Design the piece that hangs an ear-muff cup on the band's leg and sets its height by gloved hand, under 15 N.

Datum: on the leg's centre line, z up. The leg is 24 mm wide and 3.4 mm thick, each face falling 1° to the edges. A through slot, 6 mm wide, runs from z 13 to −30. The outer face has 90° notches 0.9 mm deep, every 3 mm from z −27 to 6 (the one at 3 is 1.3 deep), and a stop 1.2 mm high at z 11. Travel is +3 to −30, and the slider must not fall off.

The cup's 9.1 mm ball socket lies behind an 8 mm throat, in a 13 mm boss that ends 5 mm from the socket's centre. From 2.7 mm off that centre, the throat flares to 10.8 mm at the boss's end. The cup turns fully and rocks 15° fore and aft. After joining, a peg 1.9 mm thick enters from the cup's side, 1.9 mm past centre, to lock the joint. Push: 24 N. Yearly: 600,000.

Sliding, clicking and snapping all call for a springy, slippery plastic: acetal, injection moulded and parted through the ball.

The sleeve is 24 mm long with 0.2 mm of play. A side core frees a tongue 13 mm wide and 1.8 mm thick in its outer wall. The tongue's blunt 90° ridge stays bent 0.4 mm in the shallow notches and rests unloaded in the deep one. I estimate 10 N a click, to be tested. Below the ridge, a lug's square heel catches the slot's end; its ramp lets the slider be pushed on.

A solid 9 mm ball would stretch the throat 12.5%, so a blade splits the stud. The halves close to pass, then press 0.2 mm each into the socket. The peg leaves them under 0.1 mm, and they need 0.55 mm to escape.

The sleeve stands 1.7 mm off the boss, which allows 17° of rock. The neck is 7.2 mm thick at its root, with a 1 mm fillet.

The part in CadQuery (millimetres):

```python
"""Slider. Sleeve with a spring tongue in its outer wall and a split ball stud on its inner one."""

import math
import cadquery as cq

LEG_T = 3.4
BAND_DRAFT = 1
BAND_W = 24
SLOT_BOTTOM = -30
DROP = 30
NOTCH_DEPTH = 0.9
SLEEVE_TOP, SLEEVE_BOTTOM, SLEEVE_WALL, SLEEVE_R, SLEEVE_DRAFT, PLAY = 8, -16, 2, 2.5, 0.6, 0.2
CHANNEL_X, SLEEVE_X = -0.15, -0.35  # the tongue holds the inner wall against the leg; its own wall is the thicker
LIP_H, LIP_W, LIP_RISE, LIP_OUT, LIP_EDGE = 7, 22, 1.2, 0.6, 1.5  # thumb lip
TONGUE_W, TONGUE_T, TONGUE_ROOT, TONGUE_TIP, SLIT = 13, 1.8, -12, 5, 1
DETENT_Z, DETENT_H, DETENT_R, PRELOAD = 3, 1.8, 0.4, 0.4  # every notch keeps the tongue bent by the preload, but for the deep one in which it is stored
LUG_W = 4.8
BALL_D, PINCH, NECK_ROOT_D, NECK_TAPER, NECK_R = 9, 0.25, 7.2, 11, 1  # each half of the ball is sprung open by the pinch: 20 N mm to swivel
SPLIT_ROOT, SPLIT_W, SPLIT_FLARE = 1.2, 2.4, 22
ROCK_GAP, BALL_DEPTH = 1.7, 5  # from the sleeve to the boss, which lets the cup rock 17 degrees, and on to the ball's centre
SLEEVE_FACE = SLEEVE_X + LEG_T / 2 + PLAY + SLEEVE_WALL
BALL_X = SLEEVE_FACE + ROCK_GAP + BALL_DEPTH
THROAT_D = 8
PEG_D = 1.8
PEG_Z = 1


def tan(angle):
    return math.tan(math.radians(angle))


def sleeve_prism(x, waist, grow, draft, radius):
    """The leg's six-sided section, grown all round and drafted both ways from a waist."""
    sections = []
    for z in (SLEEVE_BOTTOM, waist, SLEEVE_TOP):
        out = grow + abs(z - waist) * tan(draft)
        ridge, edge, half = LEG_T / 2 + out, LEG_T / 2 - BAND_W / 2 * tan(BAND_DRAFT) + out, BAND_W / 2 + out
        points = [(ridge, 0), (edge, half), (-edge, half), (-ridge, 0), (-edge, -half), (edge, -half), (ridge, 0)]
        section = cq.Sketch().polygon(points).vertices("<Y or >Y").fillet(radius)
        sections.append(section.moved(cq.Location((x, 0, z))))
    return cq.Workplane("XY").placeSketch(*sections).loft(ruled=True)


def sleeve_channel():
    return sleeve_prism(CHANNEL_X, DETENT_Z, PLAY, SLEEVE_DRAFT, 0.7)


def stud_split():
    """The gap between the stud's halves. Its waist rides on the peg, and it flares both ways, where the peg swings."""
    root, front = SLEEVE_FACE + 0.05 - BALL_X, PEG_Z + PEG_D / 3
    line = [(x, SPLIT_W / 2 + abs(x) * tan(SPLIT_FLARE)) for x in (BALL_D / 2, 0, -front)] + [(-front - 1.4, SPLIT_ROOT / 2), (root, SPLIT_ROOT / 2)]
    sections = []
    for y in (BALL_D / 2 + 1, -BALL_D / 2 - 1):
        upper = [(x, z + y * tan(SLEEVE_DRAFT)) for x, z in line]
        lower = [(x, -z) for x, z in reversed(upper)]
        section = cq.Sketch().polygon(upper + lower + upper[:1]).vertices("<X").fillet(SPLIT_ROOT / 3)
        sections.append(section.moved(cq.Location((0, 0, y))))
    return cq.Workplane("XZ", origin=(BALL_X, 0, 0)).placeSketch(*sections).loft()


def split_stud():
    """Neck and ball in two springy halves, each narrowed so that it passes the socket's throat when they are pinched."""
    reach, foot = BALL_X - SLEEVE_FACE, NECK_ROOT_D / 2 + 1
    ball = cq.Workplane("XY").sphere(BALL_D / 2).rotate((0, 0, 0), (0, 1, 0), 90).translate((BALL_X, 0, PINCH))
    throat = (
        cq.Workplane("XY")
        .cylinder(2 * BALL_D, THROAT_D / 2 - 0.05)
        .rotate((0, 0, 0), (0, 1, 0), 90)
        .translate((BALL_X, 0, (BALL_D - THROAT_D) / 2 + PINCH + 0.1))
    )
    upper = cq.Workplane("XY", origin=(BALL_X, 0, SPLIT_ROOT / 2)).box(2 * BALL_D, 2 * BALL_D, BALL_D, centered=(True, True, False))
    halves = ball.intersect(throat).intersect(upper).mirror("XY", union=True)
    profile = (
        cq.Sketch()
        .polygon([(-1, 0), (reach, 0), (reach, NECK_ROOT_D / 2 - reach * tan(NECK_TAPER)), (0, NECK_ROOT_D / 2), (0, foot), (-1, foot), (-1, 0)])
        .vertices(cq.selectors.NearestToPointSelector((0, NECK_ROOT_D / 2, 0)))
        .fillet(NECK_R)
    )
    neck = cq.Workplane("XY", origin=(SLEEVE_FACE - 0.15, 0, 0)).placeSketch(profile).revolve(360, (0, 0, 0), (1, 0, 0))
    return (
        halves.union(neck)
        .cut(stud_split())
        .edges()
        .filter(lambda e: abs(e.Center().x - BALL_X + reach / 2) < 0.5 and abs(e.Center().z) > SPLIT_W / 2)
        .fillet(NECK_R)
    )


inner, outer = CHANNEL_X - LEG_T / 2 - PLAY, 2 * SLEEVE_X - SLEEVE_FACE
slider = sleeve_prism(SLEEVE_X, 0, PLAY + SLEEVE_WALL, -SLEEVE_DRAFT, SLEEVE_R)

# thumb lip
lip = (
    cq.Workplane("XZ", origin=(outer, 0, SLEEVE_TOP + LIP_RISE))
    .moveTo(-LIP_OUT, -LIP_EDGE)
    .lineTo(-LIP_OUT, 0)
    .lineTo(LIP_OUT, 0)
    .lineTo(LIP_OUT, -LIP_H)
    .radiusArc((-LIP_OUT, -LIP_EDGE), -3 * LIP_H)
    .close()
    .extrude(LIP_W / 2, both=True)
)
slider = slider.union(lip).edges("|X and >Z").fillet(LIP_RISE - 0.1)
slider = slider.union(split_stud()).cut(sleeve_channel())

# tongue: freed by a slit with round ends, thinned from outside
length = TONGUE_TIP - TONGUE_ROOT
slit = (
    cq.Workplane("YZ", origin=(0, 0, TONGUE_ROOT))
    .polyline([
        (-TONGUE_W / 2 - SLIT, 0),
        (-TONGUE_W / 2 - SLIT, length + SLIT),
        (TONGUE_W / 2 + SLIT, length + SLIT),
        (TONGUE_W / 2 + SLIT, 0),
        (TONGUE_W / 2, 0),
        (TONGUE_W / 2, length),
        (-TONGUE_W / 2, length),
        (-TONGUE_W / 2, 0),
    ])
    .close()
    .extrude(outer - LIP_OUT)
    .edges("|X")
    .fillet(SLIT / 2 - 0.1)
)
length = TONGUE_TIP - TONGUE_ROOT + SLIT / 2
thinning = (
    cq.Workplane("XZ", origin=(inner - TONGUE_T, 0, TONGUE_ROOT))
    .polyline([(-SLEEVE_WALL, 0), (-SLEEVE_WALL / 2, 0), (0, SLEEVE_WALL), (0, length), (-SLEEVE_WALL, length)])
    .close()
    .extrude((TONGUE_W + SLIT) / 2, both=True)
)
slider = slider.cut(slit).cut(thinning)

# blunt detent ridge for the notches: 10 N to click it on
apex = (NOTCH_DEPTH + PRELOAD - LEG_T / 2, 0, DETENT_Z)
detent = (
    cq.Workplane("XZ", origin=apex)
    .polyline([(0, 0), (-DETENT_H, DETENT_H), (-DETENT_H, -DETENT_H)])
    .close()
    .extrude(TONGUE_W / 2 - SLIT / 2, both=True)
    .edges(">X")
    .fillet(DETENT_R)
)

# stop lug for the slot; its ramp snaps it over the leg's tip at assembly
heel = SLOT_BOTTOM + DROP - DETENT_Z
lug = (
    cq.Workplane("XZ", origin=apex)
    .polyline([(0, 0), (-DETENT_H, DETENT_H), (-DETENT_H, heel), (0, heel)])
    .close()
    .extrude(LUG_W / 2, both=True)
)

result = slider.union(detent).union(lug)
```
